Gripper cables and hoses pass through the middle of a robot's last joint, between fast gears. They need a lining that turns with the tool. Take the wrist centre as zero and the tool side as positive.

- Tool flange: 15 mm bore from 55.5 to 67 mm, which must hold the part.
- A gear with a 16 mm bore spins round it at up to 7,500 rpm, from 19 to 48 mm.
- Seal lips for a 15 mm shaft run on it at about 16 to 19 mm and -36 to -34 mm; grease lies between them. The first seal sits in the gear and spins with it.
- Tail bearing 15 x 21 x 4, from -33 to -29 mm.
- The housing ends at -38 mm.
- Clear bore at least 11 mm, kind to sliding cables.
- 1,200 a year.

Bearing and seals fix the outside at 15 mm, which leaves 0.5 mm all round inside the spinning gear. A 1 mm wall gives a 13 mm bore, 2 mm more than asked.

That is a plain tube, so I saw it from drawn C45 tube, 104.5 mm long, and face and chamfer the ends. Turning it from bar would mean drilling a long thin wall for no gain. The outside is ground in one holding, because two seal lips run on it and the tail bearing has to line up with the flange. Plain C45 is too soft for the gear's seal, though: its lip rubs at up to 5.9 m/s, and above 4 m/s the steel under a lip should have about 55 HRC. So the outside is hard chromed, which is well over that, and then ground to the programmed diameters with 0.03 mm of chrome left.

The last 11.5 mm is 0.04 mm over size and is pressed into the flange, so no screw or shoulder takes up bore. The rest is 15.01 mm, a light fit in the tail bearing. It stops 0.5 mm inside the housing's back, where nothing can catch it. PTFE in the bore lets the cables slide as the tool turns. Left sharp, both edges of the bore would cut into cables and hoses, so each is rounded to 0.4 mm before the bore is coated.

CAD program (CadQuery, mm):

```python
"""Wrist sleeve."""

import cadquery as cq

FLANGE_DISTANCE = 72
GRIP = 0.009
LEAD_IN = 0.5
FLAT_LENGTH = 12.5
J6_SEAT = 43
SLEEVE_D = 15
SLEEVE_BORE = 13

J6_OUTPUT = J6_SEAT + FLAT_LENGTH
WRIST_BACK = -38
SLEEVE_START = WRIST_BACK + 0.5
SLEEVE_END = FLANGE_DISTANCE - 5
SLEEVE_PRESS = 0.04
BORE_ROUND = 0.4      # on both edges of the bore, where cables and hoses slide

# The outside is hard chromed, then ground to these diameters with 0.03 mm of chrome left
result = (
    cq.Workplane("XY", origin=(0, 0, SLEEVE_START))
    .circle((SLEEVE_D + GRIP) / 2)
    .extrude(J6_OUTPUT - SLEEVE_START)
    .faces("<Z").edges().chamfer(LEAD_IN)
    .faces(">Z").workplane()
    .circle((SLEEVE_D + SLEEVE_PRESS) / 2)
    .extrude(SLEEVE_END - J6_OUTPUT)
    .faces(">Z").edges().chamfer(0.3)
    .faces(">Z").workplane()
    .hole(SLEEVE_BORE)
    .edges(cq.selectors.RadiusNthSelector(0)).fillet(BORE_ROUND)
)
```
